A cover that closes the front of an instrument round the mouth of its hot vacuum chamber, and the underside of the console that overhangs it.

- Datum: x forward from the front faces of two posts, y from the middle, z up from the deck.
- The posts have 6 mm slots for nuts at y ±178.5.
- The chamber is aluminium at 150 °C, 240 wide. Its top is at z 100 and its front at x 4. It must not touch the cover.
- The console's bottom flange has its underside at z 185, with M3 threads at x 122, y ±120. The console's front is at x 140.
- Side panels have their inner faces at y ±188.5.
- The operator sees this part. It carries no load but a hand's touch.
- Wires at 230 V run up a post behind it, so it must be earthed. The posts are earthed, and the nuts in their slots seat on bare metal.
- 30 a year.

One sheet can close both faces: an upright and, bent forward from its top, a soffit. It is 2 mm aluminium 5052, cut by laser, folded once and powder coated, since the operator looks at it. The coat is masked under the heads of the screws into the posts, which earth the sheet.

The upright is 376 wide, which leaves 0.5 to each side panel, and starts 0.5 over the deck. Its opening runs out at the bottom, so the sheet slides on from the front over the chamber. The gap is 3 at the sides and top. Half the chamber's width grows by 120 × 23.6×10⁻⁶ × 130 K = 0.4, so the gap stays open when hot.

The soffit reaches x 132, and its top lies against the console's flange at z 185. Two screws from below join them. Four more, at z 25 and 160, go into the posts' slots.

The model, in CadQuery:

```python
"""Fascia. Closes the recess round the chamber's mouth and the underside of the console.

The model's x runs across (the brief's y), its y up from the bench, 360 below the deck's top, and its z forward (the brief's x).
"""

import cadquery as cq

WIDTH = 381
T = 2  # the sheet, the panels at its sides, and the inside radius of its bend
SIDE = WIDTH / 2 - T
PANEL_R = 3
SEAM = 0.5
HOT_GAP = 3
SOFFIT_L = 128
SMALL = 20
STAND_Z1 = 354
DECK_T = 6
DECK_Z = STAND_Z1 + DECK_T
UPPER_X, UPPER_Y = (T + SMALL / 2, 322), SIDE - SMALL / 2
CLEAR = {3: 3.4, 4: 4.5, 5: 5.5, 6: 6.6}
AXIS_Z = 415
CHAMBER_W = 240
CHAMBER_H = 90
CHAMBER_Z1 = AXIS_Z + CHAMBER_H / 2
CHIN_Z = 541
SOFFIT_Z = CHIN_Z + T
FASCIA_X = UPPER_X[1] + SMALL / 2

FASCIA_HOLES_Z = (385, 520)
CHIN_HOLES = [(454, -120), (454, 120)]

half = SIDE - SEAM

# The bent sheet, drawn from the side
part = (
    cq.Workplane("YZ")
    .moveTo(DECK_Z + SEAM, 0)
    .lineTo(CHIN_Z, 0)
    .tangentArcPoint((SOFFIT_Z + T, 2 * T), relative=False)
    .lineTo(SOFFIT_Z + T, 2 * T + SOFFIT_L)
    .lineTo(SOFFIT_Z, 2 * T + SOFFIT_L)
    .lineTo(SOFFIT_Z, 2 * T)
    .tangentArcPoint((CHIN_Z, T), relative=False)
    .lineTo(DECK_Z + SEAM, T)
    .close()
    .extrude(half, both=True)
)

# The chamber's mouth, open at the lower edge
window_top = CHAMBER_Z1 + HOT_GAP
window = (
    cq.Workplane("XY", origin=(0, (STAND_Z1 + window_top) / 2, 0))
    .rect(CHAMBER_W + 2 * HOT_GAP, window_top - STAND_Z1)
    .extrude(T)
    .edges("|Z")
    .fillet(PANEL_R)
)

# Screw holes in the face and in the soffit
fascia_holes = (
    cq.Workplane("XY")
    .pushPoints([(x, z) for x in (-UPPER_Y, UPPER_Y) for z in FASCIA_HOLES_Z])
    .circle(CLEAR[3] / 2)
    .extrude(T)
)
chin_holes = (
    cq.Workplane("XZ", origin=(0, SOFFIT_Z, 0))
    .pushPoints([(y, x - FASCIA_X) for x, y in CHIN_HOLES])
    .circle(CLEAR[3] / 2)
    .extrude(-T)
)

result = part.cut(window).cut(fascia_holes).cut(chin_holes)
```
